In a robot's base reducer, a centre gear drives three cranks through one gear each. We need that gear, 9,000 a year.

The centre gear has 78 teeth, module 2, pressure angle 20 degrees, 16 mm wide, and stands 123 mm away. Its tips are cut back by 0.25 mm. Total backlash is 0.16 mm, half from each gear.

The crank ends in an involute spline: 15 teeth, module 1.25, 20 degrees, profile shift 0.3, outside 22 mm. Two clip grooves in it leave 14 mm between them. There must be no play on the spline, for that would show at the robot's arm.

Each crank must come out in the same phase whichever way its gear is pushed on. The gears are pushed on from above, into mesh with the centre gear.

Torque is 42 N m when the arm speeds up and 84 in an emergency stop, at up to 1,000 rpm in oil. A housing wall passes 53 mm from the crank's axis.

With 123 mm between axes and 78 teeth opposite, 45 teeth remain. The tips reach 93.5 mm, over 6 mm from the wall.

Width is the 14 mm between the clips. The tooth force is 42 / 0.045 = 930 N, and bending at the root about 930 / (14 × 2 × 0.4) = 83 MPa, and 166 in an emergency stop, which case-hardened 16MnCr5 carries easily. The teeth are carburised and then ground, to hold the backlash.

Such a short, solid disc is turned from bar; a forging would save little. The spline is broached in time with the teeth: one spline gap under every third gear tooth, 45 / 15. Any of the fifteen positions therefore gives the same phase.

The spline's gaps are 0.02 mm narrower than the crank's teeth, a light press fit without play. Hardening moves a broached spline by hundredths of a millimetre, as much as the fit itself. The spline is therefore broached a little tight and sized with a carbide broach after hardening; the teeth are then ground from it, in time with its gaps. Both ends of the bore have a 1 mm lead-in, and the gear's teeth a 1 mm chamfer, so that the gear finds spline and mesh as it goes on.

CAD program (build123d, mm):

```python
"""Crank gear."""

from math import acos, cos, degrees, pi, radians, sin, tan
from build123d import *

LEAD_IN = 1  # at both ends of the splined bore
PRESS = 0.02
MODULE, PRESSURE_ANGLE = 2, 20
BACKLASH = 0.16  # between ground flanks
TOOTH_EDGE = 1  # chamfer on the teeth's ends, which slide into mesh
TIP_CUT = 0.25  # off the tips of this gear and the centre gear, so that they stay on the ground part of the mating flank
CRANK_TEETH = 45
SPLINE_MODULE, SPLINE_TEETH, SPLINE_SHIFT = 1.25, CRANK_TEETH // 3, 0.3
SPLINE_MINOR, SPLINE_MAJOR = 18.5, 22.3  # in the gear
CRANK_GEAR_W = 14


def polar(r, angle):
    return r * cos(radians(angle)), r * sin(radians(angle))


def evenly(count, start=0):
    return [start + 360 * k / count for k in range(count)]


def half_section(*corners):
    """Half a section through the axis. A corner is (r, z), (r, z, chamfer, size) or (r, z, fillet, radius)."""
    with BuildSketch() as section:
        Polygon(*[corner[:2] for corner in corners], align=None)
        for r, z, treat, size in (corner for corner in corners if len(corner) == 4):
            treat(section.vertices().sort_by_distance((r, z, 0))[0], size)
    return Plane.XZ * section.sketch


def edge_ring(d, z, size, up=1):
    """What a chamfer takes off the end of a round of diameter d; up is -1 at a lower end."""
    return half_section((d / 2 - size, z), (d / 2 + size, z - 2 * up * size), (d / 2 + size, z))


def half_tooth(module, teeth, thinning, r, shift=0):
    """Half the angle that an involute tooth takes up at radius r."""
    pitch_r, alpha = module * teeth / 2, radians(PRESSURE_ANGLE)
    at_r = acos(min(pitch_r * cos(alpha) / r, 1))
    return degrees((module * (pi / 2 + 2 * shift * tan(alpha)) - thinning) / (2 * pitch_r) + tan(alpha) - alpha - tan(at_r) + at_r)


def tip_d(teeth):
    return MODULE * (teeth + 2) - 2 * TIP_CUT


def gear_outline(module, teeth, thinning, shift=0, cut=TIP_CUT):
    """Involute teeth with round roots; one tooth lies on +x."""
    pitch_r = module * teeth / 2
    tip, root = pitch_r + (shift + 1) * module - cut, pitch_r + (shift - 1.25) * module
    form = max(pitch_r + (shift - 0.85) * module, pitch_r * cos(radians(PRESSURE_ANGLE)))
    flank = [(r, half_tooth(module, teeth, thinning, r, shift)) for r in (form, (form + tip) / 2, tip)]
    edges = []
    for a in evenly(teeth):
        rise, fall = [polar(r, a - half) for r, half in flank], [polar(r, a + half) for r, half in flank[::-1]]
        following = polar(form, a + 360 / teeth - flank[0][1])
        edges += [Edge.make_three_point_arc(*points) for points in
                  (rise, (rise[2], polar(tip, a), fall[0]), fall, (fall[2], polar(root, a + 180 / teeth), following))]
    return Face(Wire(edges))


def spline_corners():
    """The broached spline of a crank gear: its gaps are a little narrower than the crank's teeth."""
    radii = [SPLINE_MINOR / 2 + (SPLINE_MAJOR - SPLINE_MINOR) / 2 * k / 3 for k in range(4)]
    flank = [(r, half_tooth(SPLINE_MODULE, SPLINE_TEETH, PRESS, r, SPLINE_SHIFT)) for r in radii]
    return [polar(r, a + side * half) for a in evenly(SPLINE_TEETH) for side in (-1, 1) for r, half in flank[::-side]]


with BuildPart() as gear:
    with BuildSketch():
        add(gear_outline(MODULE, CRANK_TEETH, BACKLASH / 2))
        Polygon(*spline_corners(), align=None, mode=Mode.SUBTRACT)
    extrude(amount=CRANK_GEAR_W)
    for z, up in ((0, -1), (CRANK_GEAR_W, 1)):  # lead-ins on teeth and spline
        revolve(edge_ring(tip_d(CRANK_TEETH), z, TOOTH_EDGE, up), Axis.Z, mode=Mode.SUBTRACT)
        revolve(half_section((0, z), (SPLINE_MINOR / 2 + LEAD_IN, z), (0, z - up * (SPLINE_MINOR / 2 + LEAD_IN))), Axis.Z, mode=Mode.SUBTRACT)

result = gear.part
```
